A robotic finger made of hard plastic bones coils round objects and needs a surface that doesn't slip. This part covers the gripping corner of its five largest free bones, and one size must fit all five.

- Each bone is a hexagonal prism. Two faces meet at 120° on the gripping corner, which is rounded to 0.5 mm.
- Face widths from corner to corner: 13.7, 13.0, 12.3, 11.7 and 11.1 mm.
- Length of the corner along the finger: 13.5 mm on the largest bone, 10.9 mm on the smallest.
- Neighbouring bones close by 30° until their rims touch. Nothing may get caught between them.
- The finger holds 0.2 kg, indoors and dry.
- Five are needed, for a single finger.

Black rubber grip tape, 0.5 mm thick, is cut flat and folded once over the corner. Folding it puts grip on both faces that an object can touch, and leaves no edge on the corner itself, where the pressure is highest.

The smallest bone sets the size. Each leg is 9.9 mm on a face of 11.1 mm, so it ends short of the next corner. The patch is 8 mm wide on a corner 10.9 mm long, which leaves about 1.5 mm bare at each end. When the bones close, each patch leans towards its neighbour by only 0.5 × tan 15° = 0.13 mm, so the two stay apart.

The fold is 60° with an inside radius of 0.5 mm, the same as the bone's corner, so the tape lies down without a bubble.

The model, in build123d:

```python
"""Grip patch A."""

import math
from build123d import *

SPIRAL_B, STEP = 0.1, 30
RATIO = math.exp(SPIRAL_B * math.radians(STEP))  # from a bone to its larger neighbour
ROOT_PITCH, ROOT_FLATS = 22, 25
CORNER_R = 0.5
TAPE, TAPE_WIDTH, TAPE_LEG = 0.5, 8, 10.5
PATCHES = {"A": (2, 6), "B": (7, 10), "C": (11, 13), "D": (14, 16), "E": (17, 19), "F": (20, 22), "G": (23, 25), "H": (26, 28), "I": (29, 30)}  # first and last bone


def sin(degrees):
    return math.sin(math.radians(degrees))


def cos(degrees):
    return math.cos(math.radians(degrees))


def size(n):
    return RATIO ** (1 - n)


def pitch(n):
    return ROOT_PITCH * size(n)


def corner_radius(n):
    return ROOT_FLATS * size(n) / 2 / cos(30)


def make_strip(run, width, thickness):
    """A strip that starts along X and curls up. run: straight lengths, and bends as (angle, inside radius)."""
    with BuildPart() as strip:
        with BuildSketch(Plane.XZ):
            with BuildLine():
                Line((0, 0), (0, thickness))
                for side in (0, thickness):
                    at, heading = Vector(0, side), 0
                    for leg in run:
                        if isinstance(leg, tuple):
                            angle, radius = leg
                            at = JernArc(at, (cos(heading), sin(heading)), radius + (thickness - side if angle > 0 else side), angle) @ 1
                            heading += angle
                        else:
                            at = PolarLine(at, leg, heading) @ 1
                Line(at, at + Vector(sin(heading), -cos(heading)) * thickness)
            make_face()
        extrude(amount=width / 2, both=True)
    return strip.part


def patch_sizes(letter):
    """Run and width of the tape that fits the smallest bone of its group."""
    n = PATCHES[letter][1]
    leg = round(min(TAPE_LEG, 0.92 * corner_radius(n) - 0.3), 1)
    return [leg, (60, CORNER_R), leg], round(min(TAPE_WIDTH, 0.56 * pitch(n)), 1)


def make_grip_patch(letter):
    return make_strip(*patch_sizes(letter), TAPE)


result = [make_grip_patch(letter) for letter in PATCHES if letter == 'A'][0]
```
